A NEMA 17 stepper, whose shaft is also the lead screw, moves the stage of a lab robot front to rear. It needs a mount under the stage's base plate. The datum is the screw's axis at the motor's face, with the screw running to the rear.

The motor has a 22 mm pilot, 2 high, and M3 threads on a 31 mm square. The base plate's underside is 10 mm above the axis. It has a slot 46 mm wide over the motor, and an M4 thread 28 mm to each side, 4 mm behind the motor's face. A rail's carriage passes 22 mm above the axis, the tray's edge is 22 mm to the left, and the travelling nut comes within 9.5 mm of the motor's face. The screw pushes and pulls with up to 90 N. We build 200 a year.

The motor is taller than the space under the base plate, so the bracket's middle goes up through the slot and two wings hold it from below. The middle is a 42 mm square, the motor's own size. Its top is 21 mm above the axis and passes 1 mm under the rail's carriage.

The wings reach 33 mm to each side and are 10 mm high, so they meet the plate's underside with the screw at its right height. One M4 screw goes up through each.

The thickness is 8 mm, which leaves 1.5 mm before the nut. A 22.1 mm bore centres the motor, and its four M3 screws come from the rear with their heads sunk.

At 90 N the moment is 90 × 10 = 0.9 N m. Over the 4 mm from screw to edge, that is about 110 N on each M4. Milled 6061-T6, anodised, cut as one profile.

CAD program (CadQuery, mm):

```python
"""Y motor bracket."""

import cadquery as cq

CLEAR = {2.5: 2.9, 3: 3.4, 4: 4.5, 5: 5.5, 6: 6.6}
SPOT = {3: 6.2, 4: 8, 5: 9.5, 6: 11}
LEAD_IN = 0.5
TRAY_Z = 50
STAGE_BASE_T = 8
STAGE_BASE_Z = TRAY_Z - STAGE_BASE_T
NEMA17 = 42
NEMA17_BOLTS = [(-15.5, -15.5), (-15.5, 15.5), (15.5, -15.5), (15.5, 15.5)]
NEMA17_PILOT = 22
Y_SCREW_Z = 32
Y_BRACKET_T = 8
Y_BRACKET_BOLTS = (-28, 28)

half, wing = NEMA17 / 2, STAGE_BASE_Z - Y_SCREW_Z
right = [(half, -half), (half, 0), (33, 0), (33, wing), (half, wing), (half, half)]

bracket = (
    cq.Workplane("XZ")
    .polyline(right + [(-x, z) for x, z in right[::-1]])
    .close()
    .extrude(-Y_BRACKET_T)
    .edges("|Y")
    .fillet(1.6)
)

# Motor pilot bore with a lead-in
bracket = (
    bracket.faces(">Y")
    .workplane(origin=(0, Y_BRACKET_T, 0))
    .hole(NEMA17_PILOT + 0.1)
    .faces("<Y")
    .edges(cq.selectors.RadiusNthSelector(-1))
    .chamfer(LEAD_IN)
)

# Counterbored motor screws
bracket = (
    bracket.faces(">Y")
    .workplane(origin=(0, Y_BRACKET_T, 0))
    .pushPoints(NEMA17_BOLTS)
    .cboreHole(CLEAR[3], SPOT[3], 3 + 0.5)
)

# Mounting screws up through the wings
bracket = bracket.cut(
    cq.Workplane("XY")
    .pushPoints([(x, Y_BRACKET_T / 2) for x in Y_BRACKET_BOLTS])
    .circle(CLEAR[4] / 2)
    .extrude(wing)
)

result = bracket
```
